- Closes the open end of a small motor housing on a camera gimbal and keeps dust out.
- Datum: the motor's axis, z = 0 at the outer edge of the housing's end, z outward.
- The housing is about 16.8 mm across. Its end is a cone that rises inward at 30° from a radius of 8.4 mm.
- Inside, the turning rotor reaches z = 1.8 at a radius of 6.3 mm, and its axle z = 2.2 in the middle. Neither may touch.
- A harness enters through a 2.6 mm wide notch in the housing's edge and needs 1.2 mm of height above z = 0.
- The housing has no room for screws; handling loads only.
- Seen from outside; outdoors, 0 to 40 °C.
- Each product has four: 2,000,000 a year.

A light cover with no load and two million a year is a plain moulding, in PC-ABS.

The housing's cone does the locating. I give the cap's 0.9 mm edge the same 30° slope, so it centres itself while the bond sets and needs no spigot, which would take room from the rotor.

Outside it has the housing's radius of 8.4 mm, is 3.4 mm high and has rounded corners. The end is 1 mm thick, so the ceiling is at z = 2.4: 0.2 mm over the axle. Toward the edge the ceiling slopes down, following the rotor's shoulder.

A notch 2.6 mm wide and 1.3 mm high continues the one in the housing and lets the harness in. The gate sits just over this notch, where its stub is clear of the conical seat.

Whatever the harness leaves free of the notch's 2.6 x 1.3 mm would let dust in to the motor. So once the cap is bonded, a dab of soft black silicone paste that doesn't run closes both notches round the harness. I choose an alkoxy-curing one, which attacks neither PC-ABS nor copper. It may fill only the outer half of the 1 mm wall, as the rotor's rim turns less than 0.3 mm behind the housing's; turn the motor through its range before the paste sets, to see that it is free.

The part in FreeCAD (millimetres):

```python
"""Drum cap."""

import math
import FreeCAD as App
import Part
from FreeCAD import Vector

THIN_WALL = 0.9
CAP_R = 8.4
CAP_H = 3.4
CAP_CONE, NOTCH_W, CAP_NOTCH = 30, 2.6, 1.3  # each drum ends in a cone that centres its cap; the notch for the leads


def slope(degrees):
    return math.tan(math.radians(degrees))


def outline(corners):
    """A closed wire of lines and arcs."""
    points, count = [Vector(c[0], 0, c[1]) for c in corners], len(corners)
    edges, ends = [], []
    for k, (c, p) in enumerate(zip(corners, points)):
        if len(c) < 3:
            ends.append((p, None, p))
            continue
        radius = c[2]
        u = (points[k - 1] - p).normalize()
        v = (points[(k + 1) % count] - p).normalize()
        tangent = math.tan(u.getAngle(v) / 2)
        middle = p + (u + v).normalize() * (radius * (math.hypot(1, 1 / tangent) - 1))
        ends.append((p + u * (radius / tangent), middle, p + v * (radius / tangent)))
    for k, (a, middle, b) in enumerate(ends):
        if middle is not None:
            edges.append(Part.Arc(a, middle, b).toShape())
        edges.append(Part.LineSegment(b, ends[(k + 1) % count][0]).toShape())
    return Part.Wire(edges)


def profile(corners):
    """Half of a round piece's section, in (radius, z)."""
    return Part.Face(outline(corners))


r = CAP_R
cap = profile([
    (0, CAP_H),
    (r - 2, CAP_H, 1.5),
    (r - 0.05, CAP_H - 1.4, 1.2),
    (r, 0),
    (r - THIN_WALL, THIN_WALL * slope(CAP_CONE)),
    (r - THIN_WALL - 0.05, CAP_H - 1.75, 0.4),
    (r - 2.3, CAP_H - 1, 0.6),
    (0, CAP_H - 1),
]).revolve(Vector(0, 0, 0), Vector(0, 0, 1), 360)
notch = Part.makeBox(2.5, NOTCH_W, CAP_NOTCH + 1, Vector(r - 1.5, -NOTCH_W / 2, -1))
cap = cap.cut(notch)  # closed round the harness with silicone paste, once the cap is bonded

result = cap
Part.show(result)
```
